This nut turns to raise a jack's screw under 147 kN, push or pull. The screw is 50 mm across, with two right-hand tracks of 32 mm lead for 8 mm balls on a 51 mm circle. Heights are from the nut's lower end, which stands in an 80 mm bore, 19.5 mm deep. Two opposite dogs, 24 mm wide, reach from 19.5 to 31.5 and from 40.5 to 50 mm radius; they drive with 832 N·m. At 90° to them lie two return tubes, 11.1 mm thick. Their legs enter 25.7 mm either side of the axis and 41.2 mm above and below height 69, and seat 16 mm from the axis plane; a clamp with two M4 screws, 44 mm apart square across the tube, holds each. A bearing of 65 mm bore, 34 mm wide, sits at 130. Grease arrives at 124 from a surrounding 110 mm bore. A snap-in wiper, 60 x 8 mm, with a 60.8 mm barb, 2.2 mm high, at its lower end, closes the top. Annual need: 300.

Balls need a hard track, and the dogs and press fits a tough body: 16MnCr5, turned from hollow bar, milled, case hardened, then hard turned to size on its spigot and bearing journal and lapped in its tracks.

Each track has one circuit of 2.5 turns, 80 mm long. Together they hold 102 loaded balls and give a static rating near 300 kN, twice the load. The body is 100 mm across, with a flat 34 mm from the axis under each tube; 4.4 mm of steel remains over the track there. The tracks end in two 60 mm recesses.

The 80.05 mm spigot is pressed home, and its end takes the push. Two slots, 24.05 mm wide, fit the dogs. Pull goes through the shoulder at 130 into the bearing.

Below that shoulder, a 109.4 mm land runs 0.3 mm from the bore. Its groove catches the grease, and two 5 mm holes lead it to the upper recess, which spreads it to both tracks.

CAD program (CadQuery, mm):

```python
"""Ball nut."""

import math
import cadquery as cq

MAIN_PRESS = 0.05
PLAY = 0.05  # clearance of the dogs in their slots
EDGE = 1  # lead-in chamfers
DRILL_POINT = 140
MAIN_BORE = 65
MAIN_D = 110
MAIN_B = 34
HUB_D = 100
REGISTER_D = 80
REGISTER_L = 20
DOG_W, DOG_H = 24, 12  # two dogs on the hub drive the nut either way, with 85 MPa on their flanks at full load
LEAD = 32
TRACKS = 2
BALL_D = 8
BALL_CIRCLE = 51
TRACK_R, TRACK_OFFSET = 4.16, 0.1
TRACK_STRETCH = math.hypot(1, LEAD / math.pi / BALL_CIRCLE)  # from the section square to the track to the one through the screw's axis
TRACK_DEEP = math.sqrt(TRACK_R**2 - TRACK_OFFSET**2) - TRACK_OFFSET
TRACK_WIDE = TRACK_DEEP * TRACK_STRETCH
NUT_D, NUT_L, NUT_BORE, FLAT_Y, FLAT_R = HUB_D, 130, 51.5, 34, 0.76
CIRCUIT_TURNS, CIRCUIT_Z = 2.5, 69
CIRCUIT_RISE = CIRCUIT_TURNS * LEAD
TRACK_Z = CIRCUIT_Z + CIRCUIT_RISE / 2  # where a track crosses +X
RUN_OUT_D, RUN_OUTS = 60, ((7, 19), (119, 129))  # the tracks end in these; the upper one also spreads the grease
SLOT_FLOOR, SLOT_R = 38, 4  # for the hub's dogs
LAND_GAP, LAND_W, GREASE_GROOVE, GREASE_GROOVE_D, GREASE_WAY = 0.3, 12, 5, 103, 5  # a grooved land runs close in the housing, and leads the nipple's grease to the balls
GREASE_Z = NUT_L - LAND_W / 2
WIPER_D = 60
WIPER_T = 8
BARB_H = 0.4
BARB_W = 2.2
BARB_GROOVE_D, BARB_GROOVE_W = WIPER_D + 2 * BARB_H + 0.2, BARB_W + 0.3
RETURN_SEAT_Y = 16
RETURN_HOLE, RETURN_MOUTH, RETURN_MOUTH_L, BALL_HOLE = 11.4, 12.2, 3, 8.9
PICKUP_X, PICKUP_LIFT = BALL_CIRCLE / 2 + 0.2, 1.2  # each passage is tangent to the track, and lies as much further from the circuit's middle as a ball climbs or sinks on its way out
PICKUP_Z = CIRCUIT_RISE / 2 + PICKUP_LIFT
PASSAGE_Y = -1
PASSAGE_R = BALL_D / 2
RETURN_SLANT = math.degrees(math.atan2(PICKUP_Z, PICKUP_X))
CLAMP_PITCH = 44
CLAMP_SCREW_D = 4
CLAMP_TAPPED = 7.7
CLAMP_DRILLED = 9


def half_section(points):
    """A turned piece's half section through (diameter, z) points."""
    return cq.Workplane("XZ").polyline([(d / 2, z) for d, z in points]).close()


def tapped_hole(d, pitch, tapped, drilled):
    """A blind tapped hole, down from z = 0, with its drill's point."""
    core = round(d - pitch + 0.01, 1)
    point = core / 2 / math.tan(math.radians(DRILL_POINT / 2))
    return half_section([(0, 0), (d, 0), (d, -tapped), (core, -tapped), (core, -drilled), (0, -drilled - point)]).revolve(360, (0, 0, 0), (0, 1, 0))


def ball_tracks(crosses_at, low, high):
    """Turns of the right-hand ball tracks that cover low to high; one crosses +X at the given z."""
    pitch = LEAD / TRACKS
    first = crosses_at - pitch * math.ceil((crosses_at - low + TRACK_WIDE) / pitch + TRACKS - 1)
    r, contact = BALL_CIRCLE / 2, TRACK_R / math.sqrt(2) - TRACK_OFFSET
    rise = contact * TRACK_STRETCH
    path = cq.Workplane(obj=cq.Wire.makeHelix(LEAD, LEAD, r))
    turn = (
        cq.Workplane("XZ")
        .moveTo(r + TRACK_DEEP, 0)
        .threePointArc((r + contact, rise), (r, TRACK_WIDE))
        .threePointArc((r - contact, rise), (r - TRACK_DEEP, 0))
        .threePointArc((r - contact, -rise), (r, -TRACK_WIDE))
        .threePointArc((r + contact, -rise), (r + TRACK_DEEP, 0))
        .close()
        .sweep(path, isFrenet=True)
    )
    return [turn.translate((0, 0, first + k * pitch)) for k in range(math.ceil((high + TRACK_WIDE - first) / pitch))]


MAIN_JOURNAL, JOURNAL_L = MAIN_BORE + MAIN_PRESS, MAIN_B - 1
NUT_TOP = NUT_L + JOURNAL_L
WIPER_Z = NUT_TOP - WIPER_T
NUT_SPIGOT, LAND_D, LAND_Z = REGISTER_D + MAIN_PRESS, MAIN_D - 2 * LAND_GAP, NUT_L - LAND_W
NUT_UPPER = [(MAIN_JOURNAL - EDGE, NUT_TOP), (MAIN_JOURNAL, NUT_TOP - EDGE / 2), (MAIN_JOURNAL, NUT_L), (LAND_D - EDGE, NUT_L), (LAND_D, NUT_L - EDGE / 2)]
NUT_LOWER = [(NUT_SPIGOT - 2 * EDGE, 0), (NUT_SPIGOT, EDGE), (NUT_SPIGOT, REGISTER_L), (NUT_D - 2 * EDGE, REGISTER_L), (NUT_D, REGISTER_L + EDGE), (NUT_D, LAND_Z),
             (LAND_D - EDGE, LAND_Z), (LAND_D, LAND_Z + EDGE / 2)]
SLOT_Z, SLOT_L = REGISTER_L + DOG_H / 2, DOG_H + 2 * SLOT_R
FLAT_Z = REGISTER_L - EDGE
CIRCUITS = [cq.Location((0, 0, CIRCUIT_Z), (0, 0, 1), k * 360 / TRACKS) for k in range(TRACKS)]
RETURN_HOLES = [cq.Location((way * PICKUP_X, FLAT_Y, way * PICKUP_Z), (1, 0, 0), -90) for way in (-1, 1)]
CLAMP_SEAT = cq.Location(cq.Plane((0, FLAT_Y, 0), (-math.sin(math.radians(RETURN_SLANT)), 0, math.cos(math.radians(RETURN_SLANT))), (0, 1, 0)))
CLAMP_SCREWS = [circuit * CLAMP_SEAT * cq.Location((way * CLAMP_PITCH / 2, 0, 0)) for circuit in CIRCUITS for way in (-1, 1)]

passage = (
    cq.Workplane("XY")
    .circle(BALL_HOLE / 2)
    .extrude(-(FLAT_Y - PASSAGE_Y))
    .faces("<Z")
    .edges()
    .fillet(PASSAGE_R)
    .union(cq.Workplane("XY").circle(RETURN_HOLE / 2).extrude(-(FLAT_Y - RETURN_SEAT_Y)))
    .union(cq.Workplane("XY").circle(RETURN_MOUTH / 2).extrude(-RETURN_MOUTH_L))
)

low, high = (sum(run_out) / 2 for run_out in RUN_OUTS)
nut = half_section(
    [(NUT_BORE, 0), (NUT_BORE, WIPER_Z), (WIPER_D, WIPER_Z), (WIPER_D, NUT_TOP)] + NUT_UPPER + NUT_LOWER[::-1]
).revolve(360, (0, 0, 0), (0, 1, 0))
for d, (z0, z1) in [(BARB_GROOVE_D, (WIPER_Z, WIPER_Z + BARB_GROOVE_W)), *((RUN_OUT_D, run_out) for run_out in RUN_OUTS)]:
    nut = nut.cut(cq.Workplane("XY", origin=(0, 0, z0)).circle(d / 2).extrude(z1 - z0))

track_span = cq.Workplane("XY", origin=(0, 0, low)).circle(NUT_D).extrude(high - low)
for turn in ball_tracks(TRACK_Z, low + TRACK_WIDE, high - TRACK_WIDE):
    nut = nut.cut(turn.intersect(track_span))

grease_groove = half_section(
    [(d, GREASE_Z + way * GREASE_GROOVE / 2) for d, way in ((GREASE_GROOVE_D, -1), (MAIN_D, -1), (MAIN_D, 1), (GREASE_GROOVE_D, 1))]
).revolve(360, (0, 0, 0), (0, 1, 0))
grease_way = cq.Workplane("YZ", origin=(0, 0, GREASE_Z)).circle(GREASE_WAY / 2).extrude(MAIN_D / 2, both=True)
nut = nut.cut(grease_groove).cut(grease_way)

slot = cq.Workplane("XY").box(DOG_W, DOG_W + PLAY, SLOT_L).edges("|X").fillet(SLOT_R)
flat = cq.Workplane("XY").box(2 * NUT_D, NUT_D, LAND_Z - FLAT_Z).edges("|X").fillet(FLAT_R)
for side in (-1, 1):
    nut = nut.cut(slot.translate((side * (SLOT_FLOOR + DOG_W / 2), 0, SLOT_Z)))
for side in (-1, 1):
    nut = nut.cut(flat.translate((0, side * (FLAT_Y + NUT_D / 2), (FLAT_Z + LAND_Z) / 2)))

for circuit in CIRCUITS:
    for hole in RETURN_HOLES:
        nut = nut.cut(cq.Workplane(obj=passage.val().moved(circuit * hole)))

clamp_hole = tapped_hole(CLAMP_SCREW_D, 0.7, CLAMP_TAPPED, CLAMP_DRILLED)
for screw in CLAMP_SCREWS:
    nut = nut.cut(cq.Workplane(obj=clamp_hole.val().moved(screw)))

result = nut
```
